Design one hinge half that serves for all the doors of a grinder's splash guard. Two halves, one above the other, make a hinge. There are nine hinges, so 18 halves a machine and 54 a year. Left and right, upper and lower should be the same piece.

The pin's axis lies 22 mm outside the sheets' outer faces, so that one leaf can fold back by 180 degrees. The sheets end 3 mm to either side of the axis. The pin measures 190 mm under its head, shared equally by both halves. It is 20.04 mm thick in the upper half, where it must stay put, and 19.8 mm in the lower, where it turns.

The heaviest door weighs 250 kg, with its centre 1.25 m from the axis. Its top and bottom hinges are 1.31 m apart, so each is pulled sideways with 2.3 kN, in any direction as the door swings. Coolant and grit reach the hinges.

Each half is a knuckle with a flat tongue, milled from S235 so that it can be welded to the sheet. The outline is the same all the way up. Turned upside down, the piece therefore serves the other side, and one part covers all 18 places.

- **Knuckle:** 40 mm in diameter and 95 mm high, half of the pin's length. It clears the sheet by 2 mm. The bore is reamed to 20 mm, which grips the pin's thicker end by 0.04 mm and leaves its thinner end 0.2 mm of play.
- **Tongue:** 10 mm thick, with its outer face 22 mm from the axis, so it lies flat on the sheet. It reaches 70 mm from the axis, which gives 62 mm of contact to weld round. A 12 mm radius joins it to the knuckle.
- **Strength:** the worst pull is square to the sheet. If only the tongue's far edge held, the stress would be 2,300 × 70 / (95 × 10²/6) = about 100 MPa.

The model, in CadQuery:

```python
"""Hinge block."""

import math

import cadquery as cq

HINGE_OFF = 22
HINGE_D = 40
HINGE_H = 95
HINGE_PIN_D = 20
FILLET_R = 12

barrel_r = HINGE_D / 2
reach = barrel_r + FILLET_R  # barrel axis to fillet centre

# Fillet between the barrel and the sloping edge of the leaf
slope = math.atan2(HINGE_OFF - barrel_r, 8)
angle = slope + math.pi / 2 - math.acos((barrel_r * math.cos(slope) + FILLET_R) / reach)
center = (reach * math.cos(angle), reach * math.sin(angle))
on_slope = (center[0] + FILLET_R * math.sin(slope), center[1] - FILLET_R * math.cos(slope))
on_barrel = (barrel_r * math.cos(angle), barrel_r * math.sin(angle))

# The fillet under the leaf has its centre level with the barrel axis
hinge = (
    cq.Workplane("XY")
    .moveTo(70, HINGE_OFF - 10)
    .lineTo(70, HINGE_OFF)
    .lineTo(8, HINGE_OFF)
    .lineTo(*on_slope)
    .tangentArcPoint(on_barrel, relative=False)
    .threePointArc((0, -barrel_r), (barrel_r, 0))
    .tangentArcPoint((reach, HINGE_OFF - 10), relative=False)
    .close()
    .moveTo(0, 0)
    .circle(HINGE_PIN_D / 2)
    .extrude(HINGE_H / 2, both=True)
)

result = hinge
```
